In a transformer coil, the supply winding must stop short of the former's upper flange, and something has to fill that end while its leads pass out. Coordinates are from the coil's centre.
- Inside: the former's tube, 55.6 × 80.4 mm with 2.5 mm corners.
- Outside: level with the winding, which has flat sides at x = ±38.9 and crowns that peak at y = ±58.4 mm.
- The output winding lies over a 1 mm film barrier and ends at the same distance from the flange. The surface path between the windings must be at least 8 mm.
- Four silicone-insulated leads, up to 3.5 mm across, rise at x = −26.4, −13.2, 0 and 13.2, y = −50.5. The flange has an 8 mm wide slot over each, starting at y = −47.5.
- The margins at both ends may take 10 mm of the 68.5 mm between the flanges.

The surface path runs up this margin, over the edge of the barrier and down the margin of the other winding. With 4 mm on each side it is 4 + 1 + 4 = 9 mm, which meets the 8 mm. Two such ends use 8 mm of the winding length and leave 60.5 mm for copper.

The margin is insulating tape, wound in place until it is level with the copper. It therefore fills the whole ring from the tube to the winding's outline, and the barrier gets an even surface to lie on.

Four 4 mm passages let the leads through at their given places. Each begins 1 mm outside the inner end of its flange slot, so a lead rises straight out. The outermost passage still has about 1 mm of tape between it and the barrier.

CAD program (build123d, mm):

```python
"""Primary lead margin."""

from math import radians, sqrt, tan
from build123d import *

DRAFT = 0.5
SLOPE = tan(radians(DRAFT))
TUBE_X = 27.8
TUBE_Y = 40.2
TUBE_R = 2.5
COIL_X, COIL_Y, COIL_R, CROWN_R = 49.5, 69, 30, 90
WRAP_T = 1.2
SECONDARY_T, BARRIER_T, MARGIN = 8.4, 1, 4
UNDER_SECONDARY = WRAP_T + SECONDARY_T
UNDER_BARRIER = UNDER_SECONDARY + BARRIER_T
TAPS = [0, 380, 400, 420]  # turns, and volts
PRIMARY_LEAD_Y = 50.5
PITCH = 13.2
FRONT_POLES = [i * PITCH for i in range(-2, 3)]


def outline(*points):
    with BuildSketch() as area:
        with BuildLine():
            Polyline(*points, close=True)
        make_face()
    return area.sketch


def symmetric(*half):
    """An outline from its right half."""
    return outline(*half, *[(-x, y) for x, y in reversed(half)])


def drafted_plan(x, y, radius):
    """A rounded rectangle whose long sides draw off toward both ends."""
    with BuildSketch() as plan:
        add(symmetric((x - y * SLOPE, -y), (x, 0), (x - y * SLOPE, y)))
        fillet(plan.vertices().filter_by(lambda v: abs(v.Y) > 1), radius)
    return plan.sketch


def coil_plan(depth):
    """The coil's outline at a depth under its surface: straight in the windows, crowned outside them."""
    corner_x, crown_y = COIL_X - COIL_R, COIL_Y - CROWN_R
    corner_y = crown_y + sqrt((CROWN_R - COIL_R) ** 2 - corner_x ** 2)
    k = (CROWN_R - depth) / (CROWN_R - COIL_R)
    side, blend = COIL_X - depth, (k * corner_x, crown_y + k * (corner_y - crown_y))
    with BuildSketch() as plan:
        with BuildLine():
            Line((side, -corner_y), (side, corner_y))
            RadiusArc(blend, (side, corner_y), COIL_R - depth)
            RadiusArc((blend[0], -blend[1]), (side, -corner_y), depth - COIL_R)
            mirror(about=Plane.YZ)
            RadiusArc((-blend[0], blend[1]), blend, CROWN_R - depth)
            RadiusArc((-blend[0], -blend[1]), (blend[0], -blend[1]), depth - CROWN_R)
        make_face()
    return plan.sketch


def layer(outside, inside, height, leads=(), lead_d=0):
    with BuildPart() as ring:
        with BuildSketch():
            add(outside)
            add(inside, mode=Mode.SUBTRACT)
            for at in leads:
                with Locations(at):
                    Circle(lead_d / 2, mode=Mode.SUBTRACT)
        extrude(amount=height)
    return ring.part


def primary_room():
    return coil_plan(UNDER_BARRIER), drafted_plan(TUBE_X, TUBE_Y, TUBE_R)


PRIMARY_LEADS = [(x, -PRIMARY_LEAD_Y) for x in FRONT_POLES[:len(TAPS)]]

result = layer(*primary_room(), MARGIN, PRIMARY_LEADS, 4)
```
